A balancing desk robot rolls on two of these tyres, over school tables, at up to 1 m/s. The rim under each is 54.6 mm across and reaches 8.8 mm inward and 7.3 mm outward from the tyre's middle plane; on that plane it has a ridge 0.7 mm high, 3 mm wide on top and 4.4 at its foot. Against the rim's outer end lies the wheel's cover, 54.4 mm across, and the tyre's edge must clear it. The axle must run 31 mm above the table, and the robot's body stands 9.8 mm inward of the middle plane. Each tyre carries up to 50 N when a child leans on the robot and passes on 0.09 N m. Workshop staff must be able to change it by hand, without glue. With spares left aside, 600 are needed a year.

Silicone grips a smooth table and stretches enough to be changed by hand. The bore is moulded at 53.4 mm and stretched about 2% onto the rim, while a groove takes the rim's ridge. Together they hold the tyre without glue. The peak torque asks for only 0.09 / 0.031 = 2.9 N at the tread.

The tyre is 15.6 mm wide, which leaves 2 mm to the body. Its tread carries 36 chevrons, 0.7 mm high, that bring it to 61 mm as moulded and 62 mm on the rim. Each chevron spans 10.5 degrees at a pitch of 10, so the next one lands before the last has left, and the balance isn't disturbed by a bump at every lug.

It is compression moulded. The mould parts at the tread's middle, about which the chevrons are symmetrical, and the finished tyre is stripped off the core over its own groove.

The tread is drawn as moulded, like the bore, because the tyre swells as it is stretched onto the rim. Moulded at 62 mm, it would swell to 2 x sqrt(31² + 27.3² - 26.7²) = 63 mm, and the axle would run 0.5 mm too high. So the tread measures 61 mm over the chevrons and 59.6 mm between them, with its shoulders rounded to 2.4 mm. On the rim it comes to 2 x sqrt(30.5² + 27.3² - 26.7²) = 62 mm, which puts the axle 31 mm above the table.

The part in FreeCAD (millimetres):

```python
"""Tyre."""

import math
import FreeCAD as App
import Part
from FreeCAD import Vector

TYRE_R, TREAD_R, TYRE_HALF, TREAD_HALF, SHOULDER_R = 30.5, 29.8, 7.8, 4.9, 2.4  # as moulded; on the rim the tyre swells to a radius of 31
LUGS, LUG_SWEEP, LUG_LENGTH = 36, 5, 5.5  # the last two in degrees
WHEEL_R = 27.2
TYRE_BORE_R = 26.7  # the bore as moulded, which is stretched 2% onto the rim
BEAD_H, BEAD_HALF = 0.7, 1.5  # keeps the tyre on
O, Z = Vector(0, 0, 0), Vector(0, 0, 1)


def bead(r):
    """The ridge on the rim and the groove in the tyre, about their middle plane."""
    return [(r, -BEAD_HALF - BEAD_H), (r + BEAD_H, -BEAD_HALF), (r + BEAD_H, BEAD_HALF), (r, BEAD_HALF + BEAD_H)]


sweep, length = (TYRE_R * math.radians(a) for a in (LUG_SWEEP, LUG_LENGTH))
tip = (sweep + length) / 2
chevron = [(tip, 0), (tip - sweep, TREAD_HALF), (-tip, TREAD_HALF), (tip - length, 0), (-tip, -TREAD_HALF), (tip - sweep, -TREAD_HALF)]
outline = Part.makePolygon([Vector(TREAD_R - 1, y, z) for y, z in chevron + chevron[:1]])
lug = Part.Face(outline).extrude(Vector(TYRE_R - TREAD_R + 2, 0, 0))
# the cylinder's seam is turned away from the lug, to leave its top in one piece
lug = lug.common(Part.makeCylinder(TYRE_R, 2 * TYRE_HALF, Vector(0, 0, -TYRE_HALF)).rotated(O, Z, 180))

shoulder_r, shoulder_z = TREAD_R - SHOULDER_R, TYRE_HALF - SHOULDER_R  # the centre of the shoulder's arc
mouth = [(TYRE_BORE_R, TYRE_HALF - 1.5), (WHEEL_R, TYRE_HALF - 0.6), (WHEEL_R + 0.1, TYRE_HALF), (shoulder_r, TYRE_HALF)]
inside = [(r, -z) for r, z in reversed(mouth)] + bead(TYRE_BORE_R) + mouth
middle = SHOULDER_R * math.sqrt(0.5)
top = [Vector(shoulder_r, 0, TYRE_HALF), Vector(shoulder_r + middle, 0, shoulder_z + middle), Vector(TREAD_R, 0, shoulder_z)]
bottom = [Vector(p.x, 0, -p.z) for p in reversed(top)]
section = Part.Wire(
    Part.makePolygon([Vector(r, 0, z) for r, z in inside]).Edges
    + [Part.Arc(*top).toShape(), Part.LineSegment(top[-1], bottom[0]).toShape(), Part.Arc(*bottom).toShape()]
)
tyre = Part.Face(section).revolve(O, Z, 360)
start_angle = -(LUG_SWEEP + LUG_LENGTH) / 2
tyre = tyre.fuse([lug.rotated(O, Z, start_angle + i * 360 / LUGS) for i in range(LUGS)])

result = tyre
Part.show(result)
```
